A thin cord runs from a prosthetic forearm to a coil on the wearer's upper arm. Halfway, a ferrite sleeve round the cord damps interference. Two identical pieces of this design close round the sleeve and keep it in place.

- Cord: 2 mm, straight through the middle, entering at both ends. It mustn't slide, and it must not kink where it enters.
- Ferrite: 4.6 mm across and 12 mm long, centred on the cord.
- The closed pod lies on skin or under clothing: at most 45 mm long, 12 mm wide and 9 mm thick, without sharp edges.
- It is closed once and never opened again.
- Loads: tugs on the cord, and being leaned on; sweat.
- Two for each arm, so 24 a year.

The piece is small, rounded and hollow, and the numbers are low, so it is printed in resin with its joint face on the platform. That face comes out flat, ready for glue. The resin must be a grade sold for lasting contact with skin, washed and fully cured, because ordinary or half-cured resin can cause a rash.

Both halves are the same: the shape is symmetrical end to end, so the second is the first turned over. Each joint face stops 0.02 mm short of the middle, which leaves a thin film for the adhesive.

The ferrite's room has 0.4 mm of play in diameter and length, so the brittle sleeve isn't squeezed. The wall over it is 0.7 to 0.9 mm. The cord's channel is made to the cord's own 2 mm, without play. It doesn't squeeze the cord either, so a tug would slide it. The cord must therefore be glued into the channel as the halves are closed, with an adhesive that bonds to its jacket: at each end from the ferrite's room to 3 mm short of the neck's end, 9.8 mm each.

The body is about 20 mm long, 8.6 mm wide and 6.8 mm thick when closed. At each end a tapered neck with two grooves follows the cord for about 9 mm, 38 mm overall, and leads it out straight.

The neck is too stiff to bend with the cord, which would kink at the square edge of a plain bore. The last 3 mm of each neck are therefore a flared mouth: the bore opens from 2 to 4.8 mm on a radius of 4 mm, on which the cord can bend by up to 45°, and the outside grows to 6.4 mm, still less than the body's thickness. Sharp edges would chafe the skin, so the ends of the necks and the edges of the grooves are rounded by 0.3 mm, and the body runs down into the necks without an edge.

CAD program (CadQuery, mm):

```python
"""Pod shell. One of two like halves round a ferrite sleeve."""

import math
import cadquery as cq

PLAY = 0.4  # clearance of printed fits
CORD_D = 2
POD_SIZE = (21, 8.6, 6.8)
RELIEF_L = 9
FERRITE = (4.6, 12)
MOUTH = (4.8, 6.4, 4)  # the neck's flared mouth: bore, outside, and the radius on which the cord bends
EDGE = 0.3  # rounding of edges that lie on skin


def outline(points):
    """A closed outline through points (u, v) or (u, v, corner radius), from a sharp first point."""
    spots = [cq.Vector(p[0], p[1]) for p in points]
    sketch = cq.Workplane("XY").moveTo(*points[0])
    for k in range(1, len(points)):
        p, b = points[k], spots[k]
        if len(p) < 3:
            sketch = sketch.lineTo(b.x, b.y)
            continue
        u, v = (spots[k - 1] - b).normalized(), (spots[(k + 1) % len(spots)] - b).normalized()
        half = u.getAngle(v) / 2
        reach = p[2] / math.tan(half)
        start, end = b + u * reach, b + v * reach
        middle = b + (u + v).normalized() * (p[2] / math.sin(half) - p[2])
        sketch = sketch.lineTo(start.x, start.y).threePointArc((middle.x, middle.y), (end.x, end.y))
    return sketch.close()


def rod(x, d, length):
    return cq.Workplane("YZ", origin=(x, 0, 0)).circle(d / 2).extrude(length)


def along_x(profile):
    """The half section (radius, x) of a piece that is turned about X."""
    return outline([(p[1], p[0], *p[2:]) for p in profile])


def section(x, y, z, fullness=4):
    """The outline across X at x, with half width y and half height z. Its fullness is 2 for an ellipse."""
    edges, power = [], 2 / fullness
    for way in (1, -1):
        turns = [k * math.pi / 400 for k in range(401)]
        fine = [
            cq.Vector(
                x,
                y * math.copysign(abs(math.cos(t)) ** power, math.cos(t)),
                way * z * (math.sin(t) ** power if 0 < k < 400 else 0),
            )
            for k, t in enumerate(turns)
        ]
        run = [0]
        for a, b in zip(fine, fine[1:]):
            run.append(run[-1] + (b - a).Length)
        points, i = [fine[0]], 0
        for k in range(1, 12):
            s = run[-1] * k / 12
            while run[i + 1] <= s:
                i += 1
            points.append(fine[i] + (fine[i + 1] - fine[i]) * ((s - run[i]) / (run[i + 1] - run[i])))
        points.append(fine[-1])
        tangents = [cq.Vector(0, 0, k * way * run[-1] / 12) for k in (1, -1)]
        edges.append(cq.Edge.makeSpline(points, tangents=tangents, parameters=list(range(13)), scale=False))
    return cq.Wire.assembleEdges(edges)


def even(rows, count):
    """Rows at even steps, on curves through the given ones that never overshoot."""
    steps = [math.hypot(b[0] - a[0], max(abs(v - u) for u, v in zip(a[1:], b[1:]))) for a, b in zip(rows, rows[1:])]
    rates = [[(v - u) / h for u, v in zip(a, b)] for a, b, h in zip(rows, rows[1:], steps)]
    slopes = [
        rates[0],
        *([2 * p * q / (p + q) if p * q > 0 else 0 for p, q in zip(a, b)] for a, b in zip(rates, rates[1:])),
        rates[-1],
    ]
    out = []
    for i in range(count):
        s, k = i * sum(steps) / (count - 1), 0
        while k < len(steps) - 1 and s > steps[k]:
            s, k = s - steps[k], k + 1
        t, h = s / steps[k], steps[k]
        out.append(tuple(
            (1 + 2 * t) * (1 - t) ** 2 * a + t * (1 - t) ** 2 * h * p + t * t * (3 - 2 * t) * b + t * t * (t - 1) * h * q
            for a, b, p, q in zip(rows[k], rows[k + 1], slopes[k], slopes[k + 1])
        ))
    return out


def body(rows):
    """A smooth solid along X through rows (x, half width, half height)."""
    return cq.Workplane(obj=cq.Solid.makeLoft([section(*r) for r in even(rows, 22)]))


def relief(length):
    """A ribbed neck along X with the cord's channel, from inside the ferrite's room to a flared mouth."""
    cord, (bore, outer, bend) = CORD_D / 2, MOUTH
    profile = [(cord, -4), (2.3, -4)]
    for k in range(2):
        x, r = length * (k + 0.55) / 3.6, 2.25 - 0.15 * k
        profile += [(r, x, EDGE), (r - 0.35, x + 0.1), (r - 0.35, x + 0.7), (r - 0.05, x + 0.8, EDGE)]
    profile += [
        (2, length - 2.8, 3),
        (outer / 2, length - 0.5, EDGE),
        (outer / 2, length, EDGE),
        (bore / 2, length, EDGE),
        (cord, length - (bore / 2 - cord), bend),
    ]
    return along_x(profile).revolve(360, (0, 0, 0), (1, 0, 0))


length, width, height = POD_SIZE
neck = relief(RELIEF_L).translate((length / 2 - 0.5, 0, 0))

# the body's ends run down into the necks, so that no edge is left there
pod = body([
    (x * length / 2, k * width / 2, k * height / 2)
    for x, k in ((-1, 0.45), (-0.6, 0.95), (0, 1), (0.6, 0.95), (1, 0.45))
])

result = (
    pod
    .cut(rod(-30, CORD_D + 0.6, 60))  # filled again by the necks, which hold the cord's channel
    .union(neck)
    .union(neck.rotate((0, 0, 0), (0, 0, 1), 180))
    .cut(cq.Workplane("XY", origin=(0, 0, -10)).box(60, 20, 10.02, centered=(True, True, False)))
    .cut(rod(-(FERRITE[1] + PLAY) / 2, FERRITE[0] + PLAY, FERRITE[1] + PLAY))
)
```
